A plastic terminal box stands on the flat, powder-coated lid of a pump, and coolant splashes must not creep in under its foot. Dimensions are from the box's centre.

- The foot is 85 x 80 mm outside, with 2.5 mm corners and a wall 2.5 mm thick.
- Four collars, about 12 mm across at the foot, at x = ±20 mm and y = ±28 mm, stand on the lid and hold the wall 1.0 mm above it. M3 screws pass through them.
- The thin plastic wall must not bow between the screws, so the seal may press only lightly.
- Thin oil and coolant, 5 to 40 °C, no pressure.
- 3,000 a year.

The collars fix the gap at 1.0 mm, and the wall must not be bent, so solid rubber would press too hard. Closed-cell NBR foam gives way easily, takes up no liquid and stands oil. At 1.5 mm thick it is squeezed by a third.

The shape is a plain frame, cut from sheet on a steel-rule die. Outside it follows the foot, 85 x 80 mm with the same corners, so nothing sticks out to hold coolant. The opening is 77 x 72 mm. That makes the web 4 mm wide: the full 2.5 mm of wall and 1.5 mm more inside, in case the frame is laid down a little out of place.

The opening still clears the collars by about 2 mm, so no foam can get under them and lift the box. The frame needs no screw holes, as the screws run through the collars inside it.

The model, in build123d:

```python
"""Box gasket."""

from build123d import *

CUT = Mode.SUBTRACT
BOX_W = 85
BOX_D = 80
FOAM_T = 1.5
BOX_GASKET = (BOX_W, BOX_D, 2.5), (BOX_W - 8, BOX_D - 8, 2)


def block(w, d, r, z0, z1, taper=0, mode=Mode.ADD):
    with BuildPart() as feature:
        with BuildSketch():
            RectangleRounded(w, d, r) if r else Rectangle(w, d)
        extrude(amount=abs(z1 - z0))
        if taper:
            draft(feature.faces().sort_by(Axis.Z)[1:-1], Plane.XY, taper)
    add(Pos(0, 0, z0) * Rot(180 * (z1 < z0), 0, 0) * feature.part, mode=mode)


def flat_seal(thickness, outline, opening, hole=0, places=()):
    with BuildPart() as seal:
        block(*outline, 0, thickness)
        block(*opening, 0, thickness, mode=CUT)
        if places:
            with Locations(*places):
                Hole(hole / 2)
    return seal.part


result = flat_seal(FOAM_T, *BOX_GASKET)
```
